- The part steers stored SF6 along the arc in a 12 kV circuit-breaker pole. It rides on the moving contact cylinder. Heights are from the ledge it sits on.
- Seat: ledge bore 48.5 mm, with a locating bore of 52.5 mm above. A screwed ring of 48 mm bore, reaching to 21.4 mm, holds it down and bears between 49 and 52 mm diameter, 4 mm up.
- A fixed 14 mm pin stands on the axis. Closed, its end is level with the ledge. The nozzle moves down 66.5 mm; the pin must plug it for the first 40 mm or so.
- An inner nozzle, 31 mm outside with a 15 mm throat, moves along with it and ends at 31 mm. It leads part of the gas out the other way, through the moving contact's 10 mm bore.
- Closed, the pin flares to 30 mm between 57 and 66 mm.
- Arc gas raises the inside by about 1.5 MPa for milliseconds. The part separates live contacts.
- 10,000 operations, 3,000 pieces a year.

The wall faces the arc and bridges the contacts, so it must insulate and must not leave a conducting carbon track. I turn it from sintered PTFE rod.

The throat is 15 mm, 0.5 mm clear of the pin all round, and runs from 35 to 40 mm, so the pin leaves it after about 40 mm of travel. It starts 4 mm beyond the inner nozzle. That gap passes π × 15 × 4 = 188 mm², more than the throat's 177 mm², but it also feeds the inner nozzle, whose way out narrows to a 10 mm bore, 79 mm². Once the pin has left both, the gap falls short of their 177 + 79 = 256 mm², and it sets the flow, not the throat. Before the nozzle is made, the throat must move up by 1.5 mm, to run from 36.5 to 41.5 mm: the gap then passes π × 15 × 5.5 = 259 mm². Below it a 40 mm bore leaves 4.5 mm round the inner nozzle; above it the bore widens to 26 mm at the mouth, 60 mm up.

A lip 52.3 mm across and 4 mm thick is clamped on the ledge. The gas lifts the nozzle with 1.5 × (1847 − 177) = 2.5 kN, which presses the lip on the ring's 238 mm² with 10.5 MPa. The 3.9 mm wall above the ring sees 1.5 × 20 / 3.9 = 7.7 MPa. Both last milliseconds, but are high for PTFE and have to be tested.

CAD program (FreeCAD, mm):

```python
"""Nozzle."""

import math

import FreeCAD as App
import Part
from FreeCAD import Vector

FINE = 1.5
LIP_T = 4
RING_THREAD = 54
LIP_D = RING_THREAD - FINE
ARC_D = 14
THROAT_D = ARC_D + 1
NOZZLE_D, NOZZLE_L, BELL_D, THROAT_Z, THROAT_L = 48, 60, 40, 35, 5
NOZZLE_OUT = [(LIP_D - 0.2, 0), (LIP_D - 0.2, LIP_T), (NOZZLE_D - 0.2, LIP_T), (NOZZLE_D - 0.2, 36, 8), (34, 48, 8), (34, NOZZLE_L, 2)]
NOZZLE_IN = [(BELL_D, 0), (BELL_D, THROAT_Z, 8), (THROAT_D, THROAT_Z, 1.5), (THROAT_D, THROAT_Z + THROAT_L), (26, NOZZLE_L)]


def outline(rows):
    """A face through the rows' corners, rounded where a row gives a radius."""
    corners = [Vector(row[0], 0, row[1]) for row in rows]
    starts, arcs, ends = [], [], []
    for i, row in enumerate(rows):
        corner = corners[i]
        if len(row) < 3:
            starts.append(corner)
            arcs.append(None)
            ends.append(corner)
            continue
        radius = row[2]
        back = (corners[i - 1] - corner).normalize()
        ahead = (corners[(i + 1) % len(corners)] - corner).normalize()
        half = back.getAngle(ahead) / 2
        start = corner + back * (radius / math.tan(half))
        end = corner + ahead * (radius / math.tan(half))
        middle = corner + (back + ahead).normalize() * (radius / math.sin(half) - radius)
        starts.append(start)
        arcs.append(Part.Arc(start, middle, end).toShape())
        ends.append(end)

    edges = []
    for i, arc in enumerate(arcs):
        edges.append(Part.LineSegment(ends[i - 1], starts[i]).toShape())
        if arc:
            edges.append(arc)
    return Part.Face(Part.Wire(edges))


def section(outside, inside=()):
    """Half section of a turned piece; solid if it has no inside."""
    inside = inside or [(0, outside[0][1]), (0, outside[-1][1])]
    return outline([(d / 2, *rest) for d, *rest in [*outside, *inside[::-1]]])


outside = NOZZLE_OUT
inside = NOZZLE_IN

piece = section(outside, inside).revolve(Vector(0, 0, 0), Vector(0, 0, 1), 360)

result = piece
Part.show(result)
```
